Some labs will connect our tissue processor to their room extraction; most won't. For the others we need a cover over the unused duct hole in the rear panel, which a fitter can take off with one tool.

Taking the hole's centre as datum: the hole is 30 mm across in a flat vertical panel. Two M3 threads are already in the panel, 40 mm to either side and 15 mm below centre. The panel's top edge is 29 mm above centre. Nothing loads the cover beyond a slight draught, and it sees only room air and wiping with alcohol. Make 400 a year.

A flat plate is enough: it has to cover a 30 mm hole and reach two screws. I cut it by laser from 1.5 mm DC01 and powder-coat it.

The screws sit low and wide while the hole sits high and central, so the outline is a trapezium, 108 mm wide at the bottom and 48 mm at the top. It runs from 24 mm below the hole's centre to 25 mm above, lapping the hole by at least 9 mm all round and staying 4 mm short of the panel's top edge. Corners have an 8 mm radius so that they don't catch a sleeve or a cloth.

Two 3.4 mm holes give the M3 screws 0.4 mm of play. There are no folds: the panel behind keeps the plate flat.

The model, in OpenSCAD:

```openscad
// Duct blank, placed in the cabinet: x runs to the rear, z up from the floor.
// The duct hole's centre is at y = -241, z = 1002; the panel's outer face is at x = 276.5.

$fn = 96;

THIN = 1.5;
BACK = 275;
DUCT = [-241, 1002];
DUCT_HOLES = [[-281, 987], [-201, 987]];

module outline() {
    offset(r = 8)
        offset(delta = -8)
            polygon([
                [DUCT[0] - 54, 978],
                [DUCT[0] + 54, 978],
                [DUCT[0] + 24, 1027],
                [DUCT[0] - 24, 1027]
            ]);
}

translate([BACK + THIN, 0, 0])
    rotate([90, 0, 90])
        linear_extrude(height = THIN)
            difference() {
                outline();
                for (p = DUCT_HOLES)
                    translate(p)
                        circle(d = 3.4);
            }
```
